On a robot-shaped speaker, a headphone band arches over the head, hides the seam between its front and rear halves, and must stay on the front half when the rear slides off backward. From the head's centre, the head is an ellipsoid with radii of 55 mm across, 50 forward and 53 up; on the front half two upright lugs, 6 wide and 2 deep, stand against the seam at 22 to each side, and a gate mark up to 0.5 high lies at the crown. The rear half has such a mark too, on a flat 0.3 below the crown, so that it rises at most 0.2 above the crown and must pass under the band. The ears take the band's ends in openings 12.3 wide, with an outer radius of 60.15 about a point 4 below the centre and a floor 22.4 up; a dark strip 8.1 wide and 1.0 thick is to lie in the band, which carries no load but handling, at 100,000 a year.

The underside must fit a doubly curved head, and the outside shows. Injection-moulded ABS, sprayed to match the head, gives both.

The outer face is an arc of radius 60, and the band is 12 wide at its ends, which pass under the ears and are held there. It stands 3.0 proud of the head's crown. A channel 8.4 wide and 1.25 deep takes the dark strip just below the surface.

Underneath, the front part follows the head with 0.05 left for tape. The rear part can't do the same: the head's crown drops about 0.4 within 6 of the seam, so a fitted edge would hook behind it. That part is cut straight from front to back, 0.25 clear of the crown, and the rear half slides out, its gate mark with 0.05 to spare.

Two slots fit the lugs with 0.1 a side and fix the band's position. They open into the channel, where the strip covers them. A relief of 8 x 4 clears the front half's gate mark.

The part in CadQuery (millimetres):

```python
"""Headband."""

import math
import cadquery as cq

FAR = 80  # beyond every shell
RIB_DRAFT = 0.6  # on the band's front and rear sides
PLAY = 0.15
GLUE = 0.05
GATE_ROOM = 0.6  # height of the gate mark's relief above the head's crown
HEAD_WIDE = 55.0
HEAD_DEEP = 50.0
HEAD_HIGH = 53.0
BAND_R, BAND_Z, BAND_WIDE, BAND_END_Z = 60.0, -4.0, 12.0, 24.7
CHANNEL_WIDE = 8.4
CHANNEL_DEEP = 1.25
BAND_LUG_X, BAND_LUG, BAND_LUG_PLAY = 22.0, (6.0, 2.0), 0.1  # two on the head front, in slots of the band
GATE_RELIEF = (8.0, 4.0)  # under the band's crown, over the head front's gate mark
BAND_WAY = 0.25


def ellipsoid(x, y, z):
    """A ball stretched to three radii; its poles and seam are out of sight."""
    ball = cq.Workplane("XY").sphere(1).rotate((0, 0, 0), (0, 1, 0), 90)
    stretch = cq.Matrix([[x, 0, 0, 0], [0, y, 0, 0], [0, 0, z, 0], [0, 0, 0, 1]])
    return cq.Workplane(obj=ball.val().transformGeometry(stretch))


def skull(inset=0.0):
    return ellipsoid(HEAD_WIDE - inset, HEAD_DEEP - inset, HEAD_HIGH - inset)


def band_lugs(play=0.0):
    """Two upright prisms on the parting: the lugs under the headband or, with play, its slots."""
    long, wide = BAND_LUG
    return (
        cq.Workplane("XY", origin=(0, -wide / 2, HEAD_HIGH))
        .pushPoints([(-BAND_LUG_X, 0), (BAND_LUG_X, 0)])
        .rect(long + 2 * play, wide + 2 * play)
        .extrude(-8)
    )


def band_arch(outer, inner, wide):
    """An arch over the head between two radii."""
    return (
        cq.Workplane("XZ", origin=(0, 0, BAND_Z))
        .circle(outer)
        .circle(inner)
        .extrude(wide / 2, both=True)
    )


def band_way():
    """Under the band: a straight way for the head rear to slide out."""
    return (
        cq.Workplane("XZ", origin=(0, -PLAY, 0))
        .ellipse(HEAD_WIDE + PLAY, HEAD_HIGH + BAND_WAY)
        .extrude(-FAR)
    )


def gate_relief():
    """Under the band: room for the gate marks."""
    long, wide = GATE_RELIEF
    return cq.Workplane("XY", origin=(0, 0, HEAD_HIGH + GATE_ROOM - 2)).box(
        long, wide, 2, centered=(True, True, False)
    )


def make_headband():
    high = 40
    foot = BAND_WIDE / 2
    top = foot - high * math.tan(math.radians(RIB_DRAFT))
    return (
        cq.Workplane("YZ", origin=(0, 0, BAND_END_Z))
        .polyline([(-foot, 0), (foot, 0), (top, high), (-top, high)])
        .close()
        .extrude(FAR, both=True)
        .intersect(band_arch(BAND_R, HEAD_HIGH - 5, 2 * BAND_WIDE))
        .cut(skull(-GLUE))
        .cut(band_way())
        .cut(gate_relief())
        .cut(band_lugs(BAND_LUG_PLAY))
        .cut(band_arch(BAND_R + 1, BAND_R - CHANNEL_DEEP, CHANNEL_WIDE))
    )


result = make_headband()
```
